This is the front closure of a thermal camera's housing, for outdoor use in rain, -20 to +40 °C.

The housing is an aluminium tube: 106 mm round, cut to 94 mm across two upright flats, with 3.5 mm walls. Its underside has 15 cooling ribs, 1.5 mm high and 4.5 degrees apart, which should run on visibly over your part. Depths are from your part's front face, backwards. The tube ends at 7 mm, with a sponge gasket 1.3 mm thick when squeezed in front of it. Four M3 × 10 sunk screws come through the tube at 12 mm depth, at 35, 145, 215 and 325 degrees from the horizontal. They lie behind the gasket, so they get sealant under their heads.

An infrared window, 44 mm across and 3 mm thick, goes in flush from the front. The lens barrel behind it is 36 mm across and starts at 6 mm. A bracket with the camera and 0.5 kg to spare is held at 16 mm depth by two M3 screws, 17 mm either side of the axis and 37 mm below it.

Quantity: 60 a year.

The cap holds window, camera and seal in line, and screws enter it from the back and the sides. I mill it from 6061-T6 plate, spigot side first, then the window's seat, and coat it white.

The front part is 5.7 mm thick, so its rear face and the 1.3 mm gasket meet the tube's end at 7 mm. Its edge follows the tube's outline, and milled flutes carry the ribs on. Behind it, a spigot reaches to 16 mm with 0.25 mm of play inside the tube. It takes the four side screws in M3 threads 7.5 mm deep; the screws use 6.25 mm.

The window's seat is 44.2 mm across and 3.1 mm deep, which leaves room for glue. The port behind it is 38 mm. That clears the lens barrel by 1 mm all round and leaves a 3.1 mm ledge for bonding. Two blind M3 threads, 8 mm deep, hold the bracket, so neither hole opens to the weather.

The part in CadQuery (millimetres):

```python
"""Thermal cap. The origin lies on the axis, in the front face. Z points forward, so depths are negative, and Y points up."""

import math
import cadquery as cq

LEAD_IN = 0.5  # chamfer at the mouth of the window's seat
PITCH = {1.6: 0.35, 2: 0.4, 2.5: 0.45, 3: 0.5, 4: 0.7, 5: 0.8, 6: 1, 8: 1.25}  # ISO metric coarse


def sin(a): return math.sin(math.radians(a))


def cos(a): return math.cos(math.radians(a))


def polar(r, a): return r * cos(a), r * sin(a)


POD_R = 53
POD_FLAT = 47
POD_WALL = 3.5
RIBS, RIB_STEP, RIB_SIZE = 15, 4.5, (2, 1.5)
CAP_T = 5.7
CAP_L = 16
CAP_SCREW_Z = -12
CAP_PLAY = 0.25
CAP_SCREW_ANGLES = (35, 145, 215, 325)
GLASS_SEAT = 3.1
THERMAL_D = 44
THERMAL_PORT = 38
SLED_BOLTS = [(-17, -37), (17, -37)]


def facing(point, out):
    """A place on a face, with Z pointing out of it."""
    return cq.Workplane(cq.Plane(origin=point, normal=out))


def tapped(body, places, m, depth):
    """Blind: the core hole runs three pitches past the thread."""
    for place in places:
        body = (
            body.copyWorkplane(place)
            .pushPoints([(0, 0)])
            .cboreHole(m - PITCH[m], m, depth, depth + 3 * PITCH[m])
        )
    return body


def underneath(at, z): return [facing((x, y, z), (0, 0, -1)) for x, y in at]


def pod(depth, inset=0, r=POD_R, flat=POD_FLAT, corner=4):
    sides = cq.Workplane("XY").rect(2 * (flat - inset), 3 * r).extrude(-depth)
    return cq.Workplane("XY").circle(r - inset).extrude(-depth).intersect(sides).edges("|Z").fillet(corner)


def cap_plate():
    """The tube's ribs run on over the cap as milled flutes"""
    first, quarter = 270 - RIBS * RIB_STEP / 2, RIB_STEP / 4
    wave = [polar(POD_R + RIB_SIZE[1] * (0, 0.5, 1, 0.5)[k % 4], first + k * quarter) for k in range(4 * RIBS + 1)]
    foot = lambda k: polar(POD_R + RIB_SIZE[1] / 9, first + k * quarter)

    sector = (
        cq.Workplane("XY")
        .polyline([(0, 0), polar(2 * POD_R, first), polar(2 * POD_R, first + RIBS * RIB_STEP)])
        .close()
        .extrude(-CAP_T)
    )
    flutes = cq.Workplane("XY").lineTo(*wave[0]).threePointArc(foot(0.5), wave[1])
    for k in range(2, 4 * RIBS - 1, 2):
        flutes = flutes.threePointArc(wave[k], wave[k + 1])
    flutes = flutes.threePointArc(foot(4 * RIBS - 0.5), wave[-1]).close().extrude(-CAP_T)
    return pod(CAP_T).cut(sector).union(flutes)


def cap_screws_at(r, z):
    return [facing((*polar(r, a), z), (*polar(1, a), 0)) for a in CAP_SCREW_ANGLES]


CAP_SPIGOT, CAP_THREAD, SLED_THREAD = POD_WALL + CAP_PLAY, 7.5, 8


def cap_body():
    body = cap_plate().union(pod(CAP_L, CAP_SPIGOT))
    return tapped(body, cap_screws_at(POD_R - CAP_SPIGOT, CAP_SCREW_Z), 3, CAP_THREAD)


cap = (
    cap_body()
    .copyWorkplane(cq.Workplane("XY"))
    .pushPoints([(0, 0)])
    .cboreHole(THERMAL_PORT, THERMAL_D + 0.2, GLASS_SEAT)
    .faces(">Z")
    .edges(cq.selectors.NearestToPointSelector((0, 0, 0)))
    .chamfer(LEAD_IN)
)
cap = tapped(cap, underneath(SLED_BOLTS, -CAP_L), 3, SLED_THREAD)

result = cap
```
